Design the piston of a double-acting gripper cylinder, 80 mm bore, 6 bar, 30 cycles a minute, -5 to 70 °C. With its lower stop at height 0 on the end cap, it travels 12.8 mm until it meets a wall at 26.3; air enters below through a 3 mm hole in the bore centred at height 2, and above through a 6.5 mm hole in the wall at radius 35.5. A hardened 18 mm stem, its last 1.2 mm tapered to a 17.1 mm end face, ends at height 10.7 and is held by an M10 × 20 bolt (head 16 × 6.5, bearing at 6.8, 24 N m), with a 10.5 × 1.5 O-ring between piston and stem; the rim carries an 80 × 70 × 3 seal and a 79 × 70 × 3 magnet ring, and yearly need is 600.

Stop to stop leaves 26.3 - 12.8 = 13.5 mm of height. The bolt's 24 N m gives roughly 12 kN of preload, or about 150 MPa on the narrow ring under the stem. For margin I choose 7075-T6, turned and hard anodised because the rim itself guides the piston.

The rim is 79.9 mm across. The seal groove sits above the magnet's, so the seal stays 4.7 mm clear of the lower air hole. A 30 mm boss, 2 mm high below and 0.5 mm above, makes the stops and keeps a gap for air at both ends.

The stem's seat is 2.8 mm deep and held to H7, which centres the stem. The O-ring lies in a pocket in the seat's floor, so the joint clamps metal to metal. The bolt's head sinks 0.3 mm below the stop face and never touches the cap.

CAD program (build123d, mm):

```python
"""Piston. Origin: the lower stop face."""

from build123d import *

LEAD = 0.5
BORE = 80
ROD_D = 18
PISTON_H, PISTON_PLAY, PISTON_EDGE = 13.5, 0.1, 0.3
PISTON_D = BORE - PISTON_PLAY
BOSS_D, BOSS_H, TOP_BOSS_H = 30, 2, 0.5  # the end stops, which keep both air passages clear
MAGNET_GROOVE_D, MAGNET_GROOVE_W, MAGNET_GROOVE_Z = 70, 3.2, 3.5
SEAL_GROOVE_D, SEAL_GROOVE_W, SEAL_GROOVE_Z = 70, 3.3, 8.2
HEAD_BORE_D, HEAD_BORE_DEPTH, BOLT_HOLE = 17.5, 6.8, 10.5
SEAT_DEPTH = 2.8  # takes the end of the stem
ORING_POCKET_D, ORING_POCKET_DEPTH = 13.8, 1.2  # in the seat's floor, so that the bolt's head bears on solid metal

rim, boss, seat, head = PISTON_D / 2, BOSS_D / 2, ROD_D / 2, HEAD_BORE_D / 2
hole, pocket = BOLT_HOLE / 2, ORING_POCKET_D / 2
low, high, floor, edge = BOSS_H, PISTON_H - TOP_BOSS_H, PISTON_H - SEAT_DEPTH, PISTON_EDGE
with BuildPart() as piston:
    with BuildSketch(Plane.XZ):
        Polygon((head + LEAD, 0), (boss, 0), (boss + BOSS_H, low), (rim - edge, low), (rim, low + edge), (rim, high - edge), (rim - edge, high), (boss + TOP_BOSS_H, high), (boss, PISTON_H),
                (seat + edge, PISTON_H), (seat, PISTON_H - edge), (seat, floor), (pocket, floor), (pocket, floor - ORING_POCKET_DEPTH), (hole, floor - ORING_POCKET_DEPTH),
                (hole, HEAD_BORE_DEPTH + LEAD), (hole + LEAD, HEAD_BORE_DEPTH), (head, HEAD_BORE_DEPTH), (head, LEAD), align=None)
        with Locations((SEAL_GROOVE_D / 2, SEAL_GROOVE_Z)):
            Rectangle(rim, SEAL_GROOVE_W, align=Align.MIN, mode=Mode.SUBTRACT)
        with Locations((MAGNET_GROOVE_D / 2, MAGNET_GROOVE_Z)):
            Rectangle(rim, MAGNET_GROOVE_W, align=Align.MIN, mode=Mode.SUBTRACT)
    revolve(axis=Axis.Z)

result = piston.part
```
